Needed: the pivot for a joint of a robot thumb, 800 a year.

Measure from the joint's middle, along its axis. The thumb's aluminium frame has two cheeks, from 5.55 to 6.75 mm on each side, with reamed holes of 3.45 mm. The pivot must stay fast in both. Between the cheeks a part up to 11 mm wide turns on it; its bore is 3.5 mm.

Two cover halves lie outside the cheeks and have no other hold at this place. Each comes with an M2 countersunk screw, 6 mm long, on the pivot's axis, whose head ends 9.7 mm from the middle. Nothing may stand out beyond the cheeks, since the covers bear on them.

The joint turns through 50° and carries up to 80 N across its middle. The rooms are dry, and the covers come off for service.

The pivot has to be a shaft in the middle and a nut at each end. A solid dowel pin would carry the load but could not hold the covers, so this is a turned pin with a thread in both ends.

It is 13.5 mm long, flush with the cheeks' outer faces, and 3.47 mm across. That is 0.02 mm over the cheek holes, for a press fit, and leaves 0.03 mm in the turning part's bore. Both ends have a 0.2 mm bevel to start the press.

Each end is tapped M2, 4 mm deep; the cover screws reach in 3 mm. The drilled holes stop short of each other, so the middle stays solid.

Stainless 303 turns and taps well and doesn't rust where covers are opened. Under 80 N the bending stress stays below 40 MPa, even counted on the threaded section.

CAD program (build123d, mm):

```python
"""Pivot sleeve. A pivot of the thumb, pressed through both cheeks; a screw in each end holds a half of the casing."""

from build123d import *

PITCH = {1.6: 0.35, 2: 0.4, 2.5: 0.45, 3: 0.5, 3.5: 0.794, 8: 1}  # by thread diameter; this part uses only M2
PRESS = 0.02
BUSH_EDGE = 0.2
CHEEK_OUT = 6.75
PIVOT_D = 3.45
PIVOT_THREAD = 4


def spun(*profile):
    """A solid of revolution about Z from (radius, z), closed along the axis."""
    points = [(0, profile[0][1]), *profile, (0, profile[-1][1])]
    points = [p for p, q in zip(points, [None] + points) if p != q]
    return Solid.revolve(Face(Wire.make_polygon([(r, 0, z) for r, z in points])), 360, Axis.Z)


def tapped(d, depth):
    """A blind thread, drilled two pitches deeper."""
    core, floor = (d - PITCH[d]) / 2, -depth - 2 * PITCH[d]
    return spun((d / 2, 0), (d / 2, -depth), (core, -depth), (core, floor), (0, floor - 0.36 * core))


def facing(at, way):
    """A place whose Z looks along way."""
    return Location(Plane(at, z_dir=way))


def sleeve_profile(seat, length):
    r = (seat + PRESS) / 2
    return [(r - BUSH_EDGE, 0), (r, BUSH_EDGE), (r, length - BUSH_EDGE), (r - BUSH_EDGE, length)]


def pivot_profile():
    return [(r, z - CHEEK_OUT) for r, z in sleeve_profile(PIVOT_D, 2 * CHEEK_OUT)]


with BuildPart() as part:
    add(spun(*pivot_profile()))
    with Locations(*[facing((0, 0, k * CHEEK_OUT), (0, 0, k)) for k in (-1, 1)]):
        add(tapped(2, PIVOT_THREAD), mode=Mode.SUBTRACT)

result = part.part
```
